- Job: the right-hand crank of a small walking toy horse. It drives two legs, and its edge will lift a wing lever.
- Datum: crankshaft axis; distances are outward from the horse's centre plane.
- Crankshaft: steel hexagon 1.7 mm across flats from 7.9 to 13.5 mm. One flat lies only 0.55 mm from the axis. The crank pin must point away from that flat.
- Four links with 3.4 mm bores run on the crank pin, 5 mm off the axis, between 15.1 and 20.5 mm.
- A headed pin (shank 1.1 x 3 mm, head 5 mm) keeps them on; its head seats at 20.7 mm.
- Wing lever: at least 6 mm lift once a turn, highest on the crank pin's side.
- Room: body boss up to 7.7 mm; legs swing from 10.3 mm outward and stay more than 10 mm from the axis; fixed posts leave a radius of 14.3 mm.
- Load with the motor stalled: 7.2 N mm, and up to 3 N from a link.
- 100,000 a year, assembled by children.

Crank, hub and wing cam turn together, so I make them one ABS moulding.

The cam plate has to pass between body and legs. It runs from 7.9 to 9.0 mm, which leaves 1.3 mm to the legs. Its radius grows from 6.6 to about 13.6 mm: 7 mm of lift, and still clear of the posts.

The hub's socket copies the keyed hexagon, so the cam fits in one position only. Three crush ribs make it tight, and the shaft stops on a ledge 5.6 mm deep. A 1 mm vent behind the ledge lets the air out.

The crank pin is 3.2 mm across and stands on a 4.6 mm foot that ends 0.2 mm short of the links. A web ties foot to hub. A stalled link puts 3 N on the pin at 30° from dead centre. In the outermost layer, 5 mm from the foot, that is 3 x 5 / 3.2 = about 5 MPa.

The foot is cored from the inner face to keep its wall near 1.2 mm, so it won't sink.

The part in CadQuery (millimetres):

```python
"""Crank cam right. The crankshaft's axis is z; z = 0 is the cam's inner face, 7.9 mm from the horse's centre plane, and the finished piece points outward along -z."""

import math
import cadquery as cq

WALL = 1.2
DRAFT, LEAST_DRAFT = 1.5, 0.6
RIB = 1.0
PLAY = 0.2  # running fits, on the diameter and end to end
PIN_GRIP, LIGHT_GRIP = 0.025, 0.02  # on the diameter, between the crush ribs: pins, steel shafts
CRUSH, CRUSH_RIB_R, CRUSH_RIBS = 0.2, 0.1, (60, 180, 300)  # three crush ribs in each socket and on each headed pin stand tight by twice the moulding tolerance
SLIP = 0.1  # locating pegs
LEAD_IN = 0.3
POST_D = 3.2  # crank pins, and the seats that the legs' outer shells are pressed on
PIN_D, PIN_L = 1.1, 3.0
CRANK_THROW = 5.0
CAM_Z, CAM_T = 7.9, 1.1
LEG_Z = 12.6
LEG_HALF = 2.3
LINK_Z, LINK_T = LEG_Z + LEG_HALF + PLAY, 1.2
LINK_PITCH = LINK_T + PLAY
LOWER_SLEEVE = 4 * LINK_PITCH - PLAY
LOWER_PIN_Z = LINK_Z + LOWER_SLEEVE + PLAY
CAM = [(-1.4, 6.4), (-4.2, 5.2), (-6.1, 3), (-8.5, 2), (-12, 2.4), (-13.4, 1.4), (-13.5, -1.7), (-12.2, -5.4), (-9, -8.6), (-4.7, -10.2), (0, -9.4), (4.4, -6.8), (7.4, -2.8),
       (7.4, 2), (3.6, 5.6)]  # the snail that lifts a wing; this crank pin lies on -x, its high side
CAM_HUB_D, CAM_HUB_Z = 4.2, 14.4
CRANK_FOOT_D = 4.6
CRANKSHAFT_L = 27.0
CRANK_HEX, CRANK_KEY = 1.7, 0.55  # one flat of each hexagon end lies only this far from the axis, so that a cam fits in one position


def polar(radius, angle):
    return radius * math.cos(math.radians(angle)), radius * math.sin(math.radians(angle))


def spans(points, like=None):
    """The four Bezier poles of each span of a smooth closed curve through points; like gives the outline whose spacing it takes."""
    like, count = like or points, len(points)
    places = [cq.Vector(*p) for p in points]
    steps = [math.dist(a, b) ** 0.75 for a, b in zip(like, like[1:] + like[:1])]
    runs = [(b - a) * (1 / step) for a, b, step in zip(places, places[1:] + places[:1], steps)]
    slopes = runs[:]
    for k in list(range(count)) * 12:
        total = (runs[k - 1] * 3 - slopes[k - 1]) * steps[k] + (runs[k] * 3 - slopes[(k + 1) % count]) * steps[k - 1]
        slopes[k] = total * (1 / (2 * (steps[k] + steps[k - 1])))
    return [(a, a + p * (step / 3), b - q * (step / 3), b) for a, b, p, q, step in zip(places, places[1:] + places[:1], slopes, slopes[1:] + slopes[:1], steps)]


def inward(points, tangents):
    """The directions into an outline, square to these tangents."""
    hand = math.copysign(1, sum(a[0] * b[1] - a[1] * b[0] for a, b in zip(points, points[1:] + points[:1])))
    return [cq.Vector(-t.y, t.x, 0).normalized() * hand for t in tangents]


def pillow(points, height, edge, rise):
    """A solid on an outline, from z = 0 to height, with drafted sides that end in a rounded edge, edge wide and rise high."""
    normals = inward(points, [poles[1] - poles[0] for poles in spans(points)])

    def ring(up, share):
        moved = [cq.Vector(*p) + n * (up * math.tan(math.radians(DRAFT)) + share * edge) for p, n in zip(points, normals)]
        return [[cq.Vector(p.x, p.y, up) for p in poles] for poles in spans([(p.x, p.y) for p in moved], points)]

    def outline(patches):
        return cq.Wire.assembleEdges([cq.Edge.makeBezier(poles) for poles in patches])

    rings = [ring(height - rise, 0), ring(height - rise * 0.48, 0), ring(height - rise * 0.08, 0.42), ring(height, 1)]

    def section(v):
        """The outline of the rounded edge at v, from 0 at its foot to 1 at its top."""
        shares = ((1 - v) ** 3, 3 * v * (1 - v) ** 2, 3 * v**2 * (1 - v), v**3)
        return outline(
            [[sum((p * s for p, s in zip(column, shares)), cq.Vector(0, 0, 0)) for column in zip(*patch)] for patch in zip(*rings)]
        )

    flank = cq.Solid.makeLoft([outline(ring(0, 0)), section(0)], True)
    crown = cq.Solid.makeLoft([section(k / 8) for k in range(9)])
    return cq.Workplane(obj=flank).union(cq.Workplane(obj=crown), clean=False, tol=1e-4)


def rod(at, d, start, end, draft=0.0, lead=0.0):
    """A round feature along z from start to end, d across at its end. lead chamfers a peg's end; a negative one flares a hole's mouth at start."""
    way = math.copysign(1, end - start)
    r, root = d / 2, d / 2 + abs(end - start) * math.tan(math.radians(draft))
    if lead < 0:
        steps = [(root - lead * 0.6, start), (root, start - way * lead), (r, end)]
    elif lead:
        steps = [(root, start), (r, end - way * lead), (r - lead * 0.6, end)]
    else:
        steps = [(root, start), (r, end)]
    return (
        cq.Workplane("XZ", origin=(at[0], at[1], 0))
        .polyline([(0, start), *steps, (0, end)])
        .close()
        .revolve(360, (0, 0, 0), (0, 1, 0))
    )


def block(at, size, height, draft):
    """A rectangular feature along z from z = 0, of this size at its end."""
    grow = 2 * height * math.tan(math.radians(draft))
    return (
        cq.Workplane("XY", origin=(at[0], at[1], 0))
        .rect(size[0] + grow, size[1] + grow)
        .workplane(offset=height)
        .rect(*size)
        .loft(ruled=True)
    )


def keyed_hexagon(across):
    """The section of the crankshaft's ends: a hexagon whose flat on +x lies deeper than the others."""
    key = CRANK_KEY - (CRANK_HEX - across) / 2
    corner = (across / 2 - key * math.cos(math.radians(60))) / math.sin(math.radians(60))
    return [(key, corner), *(polar(across / math.sqrt(3), angle) for angle in (90, 150, 210, 270)), (key, -corner)]


def shaft_socket(depth):
    """A tight hole for the crankshaft's end, with three crush ribs and a lead-in at z = 0."""
    ribs = (
        cq.Workplane("XY")
        .pushPoints([polar((CRANK_HEX - CRUSH) / 2 + CRUSH_RIB_R, angle) for angle in CRUSH_RIBS])
        .circle(CRUSH_RIB_R)
        .extrude(depth)
    )
    hole = cq.Workplane("XY").polyline(keyed_hexagon(CRANK_HEX - LIGHT_GRIP)).close().extrude(depth).cut(ribs)
    return hole.union(rod((0, 0), CRANK_HEX - CRUSH - SLIP, 0, LEAD_IN + SLIP, draft=38))


pin = (-CRANK_THROW, 0)
foot_end = LINK_Z - PLAY - CAM_Z
post_end = LOWER_PIN_Z - CAM_Z
shaft_end = CRANKSHAFT_L / 2 - CAM_Z
hub_end = CAM_HUB_Z - CAM_Z

# hub, crank foot, the rib between them, and a pivot post whose end takes a headed pin; they start halfway up the cam plate
posts = (
    rod((0, 0), CAM_HUB_D, 0, hub_end, draft=LEAST_DRAFT, lead=LEAD_IN)
    .union(rod(pin, CRANK_FOOT_D, 0, foot_end, draft=1))
    .union(block((pin[0] / 2, 0), (CRANK_THROW, 2 * RIB), hub_end - 2 * PLAY, draft=1))
    .union(rod(pin, POST_D, foot_end, post_end, lead=LEAD_IN))
    .cut(cq.Workplane("XY").box(40, 40, CAM_T, centered=True))
)

# the faces round the cam's edge stay separate, span by span
cam = (
    pillow(CAM, CAM_T, 0.3, 0.5)
    .union(posts, clean=False)
    .cut(rod(pin, PIN_D - PIN_GRIP, post_end, post_end - PIN_L - 0.4, lead=-LEAD_IN), clean=False)
    .cut(rod(pin, CRANK_FOOT_D - 2 * WALL, 0, foot_end - WALL, draft=1), clean=False)
    .cut(shaft_socket(shaft_end), clean=False)
    .cut(rod((0, 0), RIB, shaft_end, hub_end), clean=False)  # the shaft's end stops on the ledge round this vent
)

# the piece for the right side is mirrored
result = cam.mirror("XY")
```
